This floor plate carries everything that drives a 310 g toy. Datum: floor z 0, middle y 0, x rearward; mm.

- Body: opening at z 4.5; lugs at z 8.3 take 2.3 tapping screws at (-21, ±35.6), (54, ±50.4).
- Swivelling drum, 41.3 across, at x -34.5; its flange, 44.6 across with underside at z 10.5, must hold it when the toy is lifted.
- Gearbox: ears at (-16, ±19), underside z 32.8; foot at (24, 0), z 22.5.
- Three AA cells crosswise, pitch 14.6 about x 11.8, axes z 13.5; up to 4.8 N each. Contact plates, 0.4 thick, have their backs at y ±28.2; each plus contact is a dimple on them, 1 high. Reversed cells must not connect. The door, 43.8 x 56.3 x 1.5, hooks in at its -y edge by two tabs, 8 wide, at x 4.5 and 19.1; at its +y edge a lug, 12 wide, reaches y 40, with a cup, 8.2 across and 3.7 high, for the head of its M2.5 screw at (11.8, 34), which needs a nut.
- Rear axle, 2 across, at x 39.5, z 7.5; wheels 15 x 4, outer faces y ±51.3.
- Circuit board: underside z 14.6, screws (58, 20), (45, 38.7), (60, -19); switch lever (51.5, 29), travel 4.
- Speaker, 28 across, at (56, 0).
- Leads: four pairs, each lead 1.1 across, cross the cells' roof to the circuit board and must be held there.
- Air in: 1.5 l/s.
- 200,000 yearly.

One moulding replaces a frame, a battery box and the rear bearings. It is ABS: a 1.6 mm floor with a cell box of 1.5 mm walls, whose roof at z 22.5 also carries the gearbox's foot.

A kerb with a 42.2 mm opening surrounds the drum except at the front. It ends 0.3 mm under the flange, so the drum turns freely on the floor and hangs on the kerb when the toy is lifted. The rear axle runs under an arch and over a pad beside it on each side. The mould forms both by opening and needs no side core there.

In the cell box, ribs stand 0.65 mm proud of each plus contact and 6.2 mm apart: a pip passes, a flat end does not. The door's nut slides into a slot from the side, made by the mould's one slide. Two crush ribs 4.66 mm apart keep it there while the door is off.

Twenty air slots of 9 × 2 mm give 343 mm², so the air enters at about 4 m/s.

The part in FreeCAD (millimetres):

```python
"""Base."""

import math
import FreeCAD as App
import Part
from FreeCAD import Vector

LEFT, RIGHT = -1, 1
WALL = 1.6  # skin of the shells
INNER_WALL = 1.5  # housings inside
DRAFT = 0.6  # degrees
GAP = 0.3  # seam between mouldings
BODY = [(-57.5, 3, 73, 3, 45, 1, 0.12), (-62.5, 10.5, 79, 13, 48.5, 1.5, 0.18), (-63, 21.5, 83, 34, 48, 1, 0.22),
        (-60, 28.5, 70, 53.5, 45, -2, 0.18), (-57.5, 32, 40, 54, 43.5, -1, 0.04), (-55.5, 36.5, 14, 56.5, 37.5, 0, 0)]
HAUNCH = [(23, 2.5, 66, 2.5, 43, -3, 0.3), (22.5, 9, 71.5, 9, 44.5, -2, 0.32), (28.5, 16, 73, 17, 40.5, 0, 0.28),
          (27, 26.5, 77.5, 29.5, 42.5, -0.5, 0.18), (28, 38, 74.5, 43, 38, 0, 0.14), (41, 45, 63.5, 49, 22, 0, 0)]
HAUNCH_Y = 16
SINK = 0.6  # a skin starts this far behind its parting, which gives it draft there
BELLY_Z = 4.5
PILOT_D = 1.9
CLEAR_D = 2.5
POST_D = 4.8
WELL_D = 4.8
SUNK = 2.2  # the heads of the screws in the belly lie in wells
BASE_SCREWS = [(-21, 35.6), (54, 50.4)]  # x, y on each side
RUN_D = 2.2
SWIVEL_X = -34.5
BOX_TOP = 35.4
BOX_MOUNTS = [(-16, -19), (-16, 19)]
MOUNT_T = 2.6
WHEEL_D = 21
AXLE_Z = WHEEL_D / 2
OPENING_R = 21.1
KERB_Z = AXLE_Z - 0.3
REAR_X, REAR_D, REAR_W, REAR_Y = 39.5, 15, 4, 51.3
REAR_HUB = 1.5
REAR_PLAY = 0.2
BASE_TOP = BELLY_Z + WALL
CELLS_X = 11.8
CELL_PITCH = 14.6
BAY_W, BAY_L, BAY_ROOF = 44.2, 56.7, 21
PLUS_ENDS = (LEFT, RIGHT, LEFT)  # of the three cells, from the front
DOOR_T, DOOR_SCREW_Y, DOOR_TAB_W, DOOR_LUG_W, DOOR_CUP_D = 1.5, 34, 8, 12, 8.2
DOOR_SEAT = BELLY_Z + SUNK + DOOR_T  # where the screw draws the door against the base
NUT_AF, NUT_H, NUT_Z = 5, 2, DOOR_SEAT + 1.8  # ISO 4032 M2.5, in a slot; the screw draws it onto the slot's floor
NUT_GRIP, NUT_RIB = 4.66, 0.6  # between the slot's two crush ribs, and their width; the nut is 4.82 to 5 across its flats
STRIP_T, CONTACT_W, CONTACT_Y, CONTACT_SLOT = 0.4, 11, 28.2, 1
DIMPLE_H = 1
PLUS_Y = CONTACT_Y - STRIP_T - DIMPLE_H
PLUS_RECESS, PLUS_GAP, SPRING_GAP = 0.65, 6.2, 7
SIGN, SIGN_LINE, SIGN_DEPTH = (10, 34), 1, 0.3  # each cell's outline, with plus and minus, in the bay's roof
LUG_W = 2
TAG_W = 2.6
SPEAKER_X, SPEAKER_D, SPEAKER_Z = 56, 28, BASE_TOP + 1
SWITCH_AT, SWITCH_TRAVEL = (51.5, 29), 4
BOARD_Z = 14.6
BOARD_SCREWS = [(58, 20), (45, 38.7), (60, -19)]
FORK_SLOT = 1
LEAD_FORKS = {"collar": (22, -17), "left cloud": (28, -23), "blower": (24, 17), "right cloud": (30, 23)}


def sin(degrees):
    return math.sin(math.radians(degrees))


def cos(degrees):
    return math.cos(math.radians(degrees))


def tan(degrees):
    return math.tan(math.radians(degrees))


def pin(at, way, d, length, draft=DRAFT, lead=0.0):
    """A round post or core pin, d across where it starts, that grows by its draft along the way.
    A lead widens a hole's mouth there."""
    r, end = d / 2, d / 2 + length * tan(draft)
    if lead:
        return turned([(0, 0), (r + lead, 0), (r, lead), (end, length), (0, length)], at, way)
    if draft:
        return Part.makeCone(r, end, length, Vector(*at), way)
    return Part.makeCylinder(r, length, Vector(*at), way)


def pilot(at, way, depth):
    """The cored hole in which a tapping screw cuts its thread."""
    return pin(at, way, PILOT_D, depth, -DRAFT, 0.25)


def turned(outline, at, way):
    """An outline of (radius, height) revolved about an axis."""
    points = [Vector(r, 0, h) for r, h in outline]
    shape = Part.Face(Part.makePolygon(points + points[:1])).revolve(Vector(0, 0, 0), Vector(0, 0, 1), 360)
    return shape.transformed(App.Placement(Vector(*at), App.Rotation(Vector(0, 0, 1), way)).toMatrix())


def slab(x0, x1, y0, y1, z0, z1):
    return Part.makeBox(x1 - x0, y1 - y0, z1 - z0, Vector(x0, y0, z0))


def prism(points, way):
    """A polygon extruded along a vector."""
    return Part.Face(Part.makePolygon(points + points[:1])).extrude(way)


def drafted(x, y, z, width, length, height, taper=DRAFT):
    """A block centred on x, y that stands on z and narrows by its taper."""
    a, b, t = width / 2, length / 2, height * tan(taper)
    block = Part.makeWedge(-a, 0, -b, t - b, t - a, a, height, b, b - t, a - t)
    block.Placement = App.Placement(Vector(x, y, z), App.Rotation(Vector(1, 0, 0), 90))
    return block


def rounded(centres, r, z):
    """A closed outline with arcs about its centres, anticlockwise from the +x side."""
    count = len(centres)

    def on(i, part):
        angle = (i + part) * 360 / count
        return Vector(centres[i][0] + r * cos(angle), centres[i][1] + r * sin(angle), z)

    edges = []
    for i in range(count):
        edges.append(Part.Arc(on(i, 0), on(i, 0.5), on(i, 1)).toShape())
        edges.append(Part.LineSegment(on(i, 1), on((i + 1) % count, 0)).toShape())
    return Part.Wire(edges)


def drafted_round(centres, r, z, height, taper=DRAFT):
    """A block with a rounded outline that narrows by its taper."""
    return Part.makeLoft([rounded(centres, r, z), rounded(centres, r - height * tan(taper), z + height)], True, True)


def slot_ends(x, y, distance):
    """The centres of a slot's ends; it lies along y."""
    return [(x, y + distance / 2), (x, y - distance / 2)]


def skin(rows, inset=0.0, ends="or", y=0.0):
    """Half of a smooth body, lofted through the rows' sections from the plane at y toward -y.
    ends: "o" open or "r" round, for the first and the last row. inset: how far inside the skin it lies."""
    over = lambda r: (r[2], r[3], r[0], r[1], -r[4], -r[5], r[6])
    onward = lambda a, b: tuple(2 * p - q for p, q in zip(a, b))
    first = [over(rows[1]), over(rows[0])] if ends[0] == "r" else [onward(rows[0], rows[1])]
    last = [over(rows[-1]), over(rows[-2])] if ends[1] == "r" else [onward(rows[-1], rows[-2])]
    steer = [*first, *rows, *last]
    start, stop = (1.515 if ends[0] == "r" else 1), len(steer) - (2.515 if ends[1] == "r" else 2)

    def point(u, angle):
        k = min(max(int(u), 1), len(steer) - 3)
        t = u - k
        weights = ((1 - t) ** 3, 3 * t**3 - 6 * t * t + 4, 1 + 3 * (t + t * t - t**3), t**3)
        xa, za, xb, zb, wide, crown, full = (sum(w * r[i] for w, r in zip(weights, steer[k - 1:])) / 6 for i in range(7))
        c, s = cos(angle), sin(angle)
        along = (1 - c * (1 + full * s * s)) / 2 + crown / math.hypot(xb - xa, zb - za) * s * s
        return Vector(xa + (xb - xa) * along, y + SINK - wide * s * (1 + full * c * c), za + (zb - za) * along)

    def heading(u, angle):
        return (point(u + 0.002, angle) - point(u - 0.002, angle)).normalize()

    def normal(u, angle):
        return heading(u, angle).cross(point(u, angle + 0.2) - point(u, angle - 0.2)).normalize()

    inward = inset * math.copysign(1, normal((start + stop) / 2, 90).y)
    count, angles, sections = round(4 * (stop - start)), range(0, 181, 10), []
    for k in range(count + 1):
        u = start + (stop - start) * k / count
        points = [point(u, a) + normal(u, a) * inward for a in angles]
        for p in (points[0], points[-1]):
            p.y = y + SINK
        if k in (0, count):  # the end sections are flat; a room runs a little past an open end
            if ends[k > 0] == "o":
                across = (point(u, 180) - point(u, 0)).cross(Vector(0, 1, 0)).normalize()
                level = point(u, 0) + heading(u, 90) * (max(inset, 0) / 4 * (1 if k else -1))
                points = [p - heading(u, a) * ((p - level).dot(across) / heading(u, a).dot(across)) for p, a in zip(points, angles)]
            else:
                across = (points[-1] - points[0]).cross(Vector(0, 1, 0)).normalize()
                points = [p - across * (p - points[0]).dot(across) for p in points]
        curve = Part.BSplineCurve()
        curve.interpolate(Points=points, Parameters=[float(i) for i in range(len(points))])
        sections.append(Part.Wire([curve.toShape(), Part.LineSegment(points[-1], points[0]).toShape()]))
    return Part.makeLoft(sections, True, False, False, 8)


SIDES = (LEFT, RIGHT)
CELL_XS = [CELLS_X + k * CELL_PITCH for k in (-1, 0, 1)]
CONTACTS = [(-CELL_PITCH / 2, CELL_PITCH + CONTACT_W), (CELL_PITCH, CONTACT_W)]  # middle and width, at the -y end; the other end is turned round
AXLE_ARCH_Y = REAR_Y - REAR_W - REAR_HUB - REAR_PLAY


def lug_places(width):
    return [side * (width - 0.2 - LUG_W) / 2 for side in SIDES]


def cell_sign():
    """A cell's outline with its plus toward +y."""
    (width, length), line = SIGN, SIGN_LINE

    def bar(y, wide, long):
        return slab(-wide / 2, wide / 2, y - long / 2, y + long / 2, 0, SIGN_DEPTH)

    frame = bar(0, width, length).cut(bar(0, width - 2 * line, length - 2 * line))
    end = (length - width) / 2
    return frame.multiFuse([bar(length / 2 + 1, 4, 2), bar(-end, 5, line), bar(end, 5, line), bar(end, line, 5)]).removeSplitter()


def battery_bay():
    """The room for the cells, with slots for the contacts behind their ribs, the signs and the recess for the door."""
    cores = [((0, 0), BAY_W, 2 * (PLUS_Y - PLUS_RECESS))]
    cores += [((way * x, -way * (BAY_L - CONTACT_SLOT) / 2), width + 0.3, CONTACT_SLOT) for way in (1, -1) for x, width in CONTACTS]
    cores += [((x - CELLS_X, end * PLUS_Y), gap, 2) for x, plus in zip(CELL_XS, PLUS_ENDS) for end, gap in ((plus, PLUS_GAP), (-plus, SPRING_GAP))]
    rooms = [drafted(x, y, BASE_TOP - 0.1, width, length, BAY_ROOF - BASE_TOP + 0.1, 0.5) for (x, y), width, length in cores]
    bay = rooms[0].multiFuse(rooms[1:]).removeSplitter()
    signs = []
    for x, plus in zip(CELL_XS, PLUS_ENDS):
        place = App.Placement(Vector(x - CELLS_X, 0, BAY_ROOF), App.Rotation(Vector(0, 0, 1), 90 - 90 * plus))
        signs.append(cell_sign().transformed(place.toMatrix()))
    bay = bay.multiFuse(signs + [door_recess()]).removeSplitter()
    return bay.translated(Vector(CELLS_X, 0, 0))


def door_recess():
    plate = slab(-BAY_W / 2, BAY_W / 2, -BAY_L / 2, BAY_L / 2, BELLY_Z, BELLY_Z + DOOR_T)
    lug = Part.Face(rounded(slot_ends(0, DOOR_SCREW_Y - 4, 8), DOOR_LUG_W / 2 + 0.2, BELLY_Z))
    return plate.fuse(lug.extrude(Vector(0, 0, DOOR_T))).removeSplitter()


def roof_slots():
    """For the contacts' lugs, and for the end contacts' tags."""
    slots = [(x + lug, LUG_W) for x, width in CONTACTS for lug in lug_places(width)] + [(CELL_PITCH, TAG_W)]
    return [slab(CELLS_X + way * x - width / 2 - 0.3, CELLS_X + way * x + width / 2 + 0.3, *sorted((-way * (CONTACT_Y + 0.02), way * (CONTACT_SLOT - CONTACT_Y))),
                 BAY_ROOF - 1, BAY_ROOF + INNER_WALL + 1) for way in (1, -1) for x, width in slots]


def screw_seat():
    """For the door's cup, the screw's retaining washer and its shank."""
    return [pin((CELLS_X, DOOR_SCREW_Y, BELLY_Z), up, d, high - BELLY_Z, 0)
            for d, high in ((DOOR_CUP_D + 0.4, DOOR_SEAT), (5.4, DOOR_SEAT + 0.6), (2.8, NUT_Z))]


def nut_slot():
    """Open to the right; a crush rib along each wall grips the nut's flats."""
    half = NUT_AF / 2 - 0.03
    corner = half / cos(30)
    rise = Vector(0, 0, NUT_H + 0.1)
    slot = prism([Vector(half, 6, 0), Vector(-half, 6, 0), Vector(-half, -corner / 2, 0), Vector(0, -corner, 0), Vector(half, -corner / 2, 0)], rise)
    ribs = [prism([Vector(side * NUT_GRIP / 2, -6, NUT_H / 2), Vector(side * NUT_AF / 2, -6, (NUT_H - NUT_RIB) / 2),
                   Vector(side * NUT_AF / 2, -6, (NUT_H + NUT_RIB) / 2)], Vector(0, 12, 0)) for side in SIDES]
    slot = slot.cut(ribs)
    slot = slot.fuse(prism([Vector(0, 0, 0), Vector(3.6, 4, 0), Vector(-3.6, 4, 0)], rise)).removeSplitter()  # lead-in
    return slot.translated(Vector(CELLS_X, DOOR_SCREW_Y, NUT_Z))


def base_wells():
    """For the heads of the base's screws."""
    return [pin((x, way * y, BELLY_Z), up, WELL_D, SUNK, 0) for x, y in BASE_SCREWS for way in (1, -1)]


def tab_windows():
    """For the door's tabs, between the cells."""
    return [slab(x - DOOR_TAB_W / 2 - 0.3, x + DOOR_TAB_W / 2 + 0.3, -BAY_L / 2 - INNER_WALL - 0.05, -BAY_L / 2 + 2.5, 0, BASE_TOP + 2.2)
            for x in (CELLS_X - CELL_PITCH / 2, CELLS_X + CELL_PITCH / 2)]


def axle_slots():
    """Open from below: the bearings of the rear axle."""
    slots = []
    r, z = RUN_D / 2, REAR_D / 2
    for way in (1, -1):
        y0, y1 = sorted((way * (AXLE_ARCH_Y - 3.1), way * (REAR_Y - REAR_W)))
        a, b = Vector(REAR_X - r, y0, 0), Vector(REAR_X - r, y0, z)
        c, d = Vector(REAR_X + r, y0, z), Vector(REAR_X + r, y0, 0)
        outline = Part.Wire([Part.LineSegment(a, b).toShape(), Part.Arc(b, Vector(REAR_X, y0, z + r), c).toShape(),
                             Part.LineSegment(c, d).toShape(), Part.LineSegment(d, a).toShape()])
        slots.append(Part.Face(outline).extrude(Vector(0, y1 - y0, 0)))
    return slots


def base_half():
    """The left half of the plate in the body's opening."""
    inset = WALL + GAP
    level = Part.makePlane(300, 100, Vector(-150, -100, BELLY_Z))
    forms = (skin(BODY, inset, "oo"), skin(HAUNCH, inset, "or", -HAUNCH_Y))
    torso, haunch = [level.common(form).Faces[0].extrude(Vector(0, 0, WALL)) for form in forms]
    return torso.fuse(haunch).removeSplitter()


top, roof = BASE_TOP, BAY_ROOF + INNER_WALL
up, down = Vector(0, 0, 1), Vector(0, 0, -1)

half = base_half()
base = half.fuse(half.mirror(Vector(0, 0, 0), Vector(0, 1, 0))).removeSplitter()
base = base.fuse(pin((SWIVEL_X, 0, top), up, 2 * (OPENING_R + 1.6), KERB_Z - top, -DRAFT)).removeSplitter()  # kerb under the carrier's flange
base = base.cut(slab(-70, SWIVEL_X - 12, -50, 50, 0, 20))  # open at the front, where the carrier shows

x, y = BAY_W / 2 + INNER_WALL - 1.5, BAY_L / 2 + INNER_WALL - 1.5
box = drafted_round([(CELLS_X + x, y), (CELLS_X - x, y), (CELLS_X - x, -y), (CELLS_X + x, -y)], 1.5, top, roof - top)
for width, high in ((DOOR_LUG_W + 3.4, top + 1.4), (DOOR_CUP_D + 3.4, NUT_Z)):  # over the door's lug and its cup
    box = box.fuse(drafted_round(slot_ends(CELLS_X, DOOR_SCREW_Y - 2.5, 5), width / 2, top, high - top, 1)).removeSplitter()
box = box.fuse(drafted(CELLS_X, DOOR_SCREW_Y - 1, NUT_Z, NUT_AF + 3, 8, NUT_H + 1.4, 1)).removeSplitter()  # round the nut
base = base.multiFuse([pin((x, way * y, top), up, WELL_D + 2.4, SUNK, 0) for x, y in BASE_SCREWS for way in (1, -1)]).removeSplitter()
box = box.fuse(drafted(CELLS_X - BAY_W / 2 - 3, 0, top, 4, 18, KERB_Z - top)).removeSplitter()  # ties the kerb to the battery box
base = base.fuse(box).removeSplitter()

posts = [pin((x, y, BOX_TOP - MOUNT_T), down, POST_D, BOX_TOP - MOUNT_T - top) for x, y in BOX_MOUNTS]
posts += [pin((x, y, BOARD_Z), down, POST_D, BOARD_Z - top) for x, y in BOARD_SCREWS]
posts.append(turned([(12, top), (15.3, top), (15.2, SPEAKER_Z + 2), (SPEAKER_D / 2 + 0.1, SPEAKER_Z + 2),
                     (SPEAKER_D / 2 + 0.1, SPEAKER_Z), (12, SPEAKER_Z)], (SPEAKER_X, 0, 0), up))
for x, y in LEAD_FORKS.values():  # forks that hold the leads
    posts += [drafted(x, y + side * (FORK_SLOT + 1.4) / 2, roof, 2.4, 1.4, 5) for side in SIDES]
# a frame round the switch
posts.append(drafted(*SWITCH_AT, top, 15.5, 9.7, 3, 1).cut(drafted(*SWITCH_AT, top, 13.1, 7.3, 3, -1)))
base = base.multiFuse(posts).removeSplitter()

for way in (1, -1):  # the rear axle runs in an arch and over a pad; the wheel stands in a notch
    base = base.cut(slab(REAR_X - REAR_D / 2 - 0.7, REAR_X + REAR_D / 2 + 0.7, *sorted((way * (REAR_Y - REAR_W - 0.5), way * 70)), 0, 10))
    base = base.fuse(drafted(REAR_X, way * (AXLE_ARCH_Y - 1.5), top, 5.2, 3, REAR_D / 2 + 2.6 - top)).removeSplitter()
    base = base.cut(slab(REAR_X - 2.5, REAR_X + 2.5, *sorted((way * AXLE_ARCH_Y, way * REAR_Y)), 0, 10))
    base = base.fuse(slab(REAR_X - 1.5, REAR_X + 1.5, *sorted((way * (AXLE_ARCH_Y - 6.5), way * (AXLE_ARCH_Y - 3.5))),
                          top - 0.5, REAR_D / 2 - RUN_D / 2)).removeSplitter()

base = base.cut(pin((SWIVEL_X, 0, BELLY_Z), up, 2 * OPENING_R, 8))
for room in ([battery_bay()], tab_windows(), roof_slots(), axle_slots(), base_wells()):
    base = base.cut(room).removeSplitter()
for room in (*screw_seat(), nut_slot(), pin((CELLS_X, DOOR_SCREW_Y, NUT_Z), up, 2.8, 5, 0)):
    base = base.cut(room)
base = base.cut([pilot((x, y, BOX_TOP - MOUNT_T), down, 18) for x, y in BOX_MOUNTS])
base = base.cut([pilot((x, y, BOARD_Z), down, BOARD_Z - top) for x, y in BOARD_SCREWS])
base = base.cut([pin((x, way * y, BELLY_Z), up, CLEAR_D, SUNK + WALL, 0) for x, y in BASE_SCREWS for way in (1, -1)])

holes = []
for x, y in ((CELLS_X - 13, -37), (CELLS_X + 11, -37), (CELLS_X - 15.5, 36), (CELLS_X + 15.5, 36), (52, -30)):  # air inlets
    for k in range(4):
        inlet = Part.Face(rounded(slot_ends(x + (k - 1.5) * 3.6, y, 7), 1, BELLY_Z))
        holes.append(inlet.extrude(Vector(0, 0, WALL)))
for r, count in ((0, 1), (4.6, 6), (9.2, 12)):  # sound holes
    for k in range(count):
        angle = 360 * k / count
        holes.append(Part.makeCylinder(1.4, WALL, Vector(SPEAKER_X + r * cos(angle), r * sin(angle), BELLY_Z)))
x, y = SWITCH_AT
width = 5 + SWITCH_TRAVEL
holes.append(slab(x - width / 2, x + width / 2, y - 2, y + 2, BELLY_Z, BELLY_Z + WALL))
base = base.cut(holes).removeSplitter()

result = base
Part.show(result)
```
